- Holds a soft filter over the air-pressure sensor of a small drone, so that propeller wash does not disturb its height reading.
- Datum: middle of the sensor, on the circuit board's top face.
- Sensor and solder joints lie within 3.0 × 2.4 mm and are less than 1 mm high. Nothing may touch them.
- Filter: open-cell pad, 6.2 × 5.6 × 2 mm, centred above the sensor. It rests on this part and is fixed to it.
- The shell's underside is about 3.7 mm above the board.
- No mechanical load except vibration and knocks; up to 35 °C outside.
- 200,000 a year.

The sensor needs a spacer that seals round its sides and leaves its top open to the filter. Self-adhesive foam does this: it sticks to the board, follows small unevenness and puts no hard load on the solder joints.

The outline matches the filter, 6.2 × 5.6 mm, so the filter is supported to its edge. A 3.1 × 2.5 mm window would leave an even border of 1.55 mm for the adhesive, but only 0.05 mm on each side of the sensor and its joints. Cutting and placing can each shift a foam edge by about 0.2 mm, 0.4 mm together, so such a frame could touch them. The window is therefore 4.0 × 3.4 mm, which leaves 0.5 mm on each side and an even border of 1.1 mm. At 1 mm thick, the frame would have nothing sure to spare over a sensor of almost 1 mm: foam that runs 0.1 mm thin could let the filter touch it. The frame is therefore 1.2 mm thick; together with the filter it is then 3.2 mm high and stays clear of the shell.

The shape is flat, so a steel-rule die cuts outline and window from sheet. Corners are rounded, 0.6 mm outside and 0.3 mm in the window.

The part in CadQuery (millimetres):

```python
"""Barometer frame."""

import cadquery as cq

FOAM = (6.2, 5.6, 2)
FOAM_R = 0.6
FRAME, FRAME_WINDOW, WINDOW_R = (*FOAM[:2], 1.2), (4, 3.4), 0.3  # clears the sensor and its joints by 0.5 a side


def foam_pad(length, width, thickness):
    return (
        cq.Workplane("XY")
        .box(length, width, thickness, centered=(True, True, False))
        .edges("|Z")
        .fillet(FOAM_R)
    )


def make_barometer_frame():
    """Lies round the sensor and carries the foam that keeps the rotors' wash off it."""
    window = (
        cq.Workplane("XY")
        .box(*FRAME_WINDOW, FRAME[2], centered=(True, True, False))
        .edges("|Z")
        .fillet(WINDOW_R)
    )
    return foam_pad(*FRAME).cut(window)


result = make_barometer_frame()
```
